This conductor takes 40 A at 10 V through the floor of a vacuum chamber; four per machine, 120 a year.

Heights are from the floor's top face, up positive. Above, an electrode post sits on it, with a 6.05 mm bore from 12 to 26, and is held by a side screw at 19. Below, insulators with 6.1 mm bores guide the conductor from 6 down to -40. Between -19 and -22 an O-ring, 5.5 x 2.5 mm, seals it in a 10 mm gland. Two insulator faces, at -32 and -34, must grip it so that tightening the cable can't turn or shift it; the nut round them has a 12.9 mm opening. An M6 cable lug with its nuts occupies -43 to -50.3.

It runs near 80 °C, 140 °C at worst, with its upper end in vacuum and ethanol vapour.

Current and heat both ask for copper, and the oxygen-free grade suits vacuum. But for a collar, the rod is 6 mm throughout, to fit the bores and stretch the O-ring slightly; the gland then squeezes the 2.5 mm cord to 2 mm, a fifth.

The thread root is the narrowest place: 40 A over 17.9 mm² is 2.2 A/mm². The whole rod, 79 mm long, has about 0.05 milliohm and makes 0.08 W, so it hardly heats itself.

A collar, 10 mm across and 2 mm thick, fills the space between the two insulator faces. Clamped there, it takes the cable nut's torque before the post feels it. It is turned in one piece with the rod, so there is no joint to slip, and it stays 1.4 mm clear of the nut.

The lower 12 mm is threaded M6, which leaves 2.7 mm beyond the last nut. Both ends have 0.7 mm chamfers: the upper one leads the rod through the O-ring, the lower one starts the nuts.

The part in FreeCAD (millimetres):

```python
"""Feedthrough rod."""

import FreeCAD as App
import Part
from FreeCAD import Vector

THREAD_LEAD = 0.7
FEED_END = -30
ROD_D = 6
ROD_TOP = 26
ROD_END = -53
ROD_COLLAR_D = 10
ROD_COLLAR_T = 2
RING_FLANGE_T = 2
ROD_COLLAR_Z = FEED_END - RING_FLANGE_T - ROD_COLLAR_T


def bar(d, z0, z1, edge=0):
    """A round length along z, with both edges broken."""
    p = Part.makeCylinder(d / 2, z1 - z0, Vector(0, 0, z0))
    if edge:
        p = p.makeChamfer(edge, [e for e in p.Edges if isinstance(e.Curve, Part.Circle)])
    return p


rod = bar(ROD_D, ROD_END, ROD_TOP, THREAD_LEAD)
collar = bar(ROD_COLLAR_D, ROD_COLLAR_Z, ROD_COLLAR_Z + ROD_COLLAR_T)

result = rod.fuse(collar).removeSplitter()
Part.show(result)
```
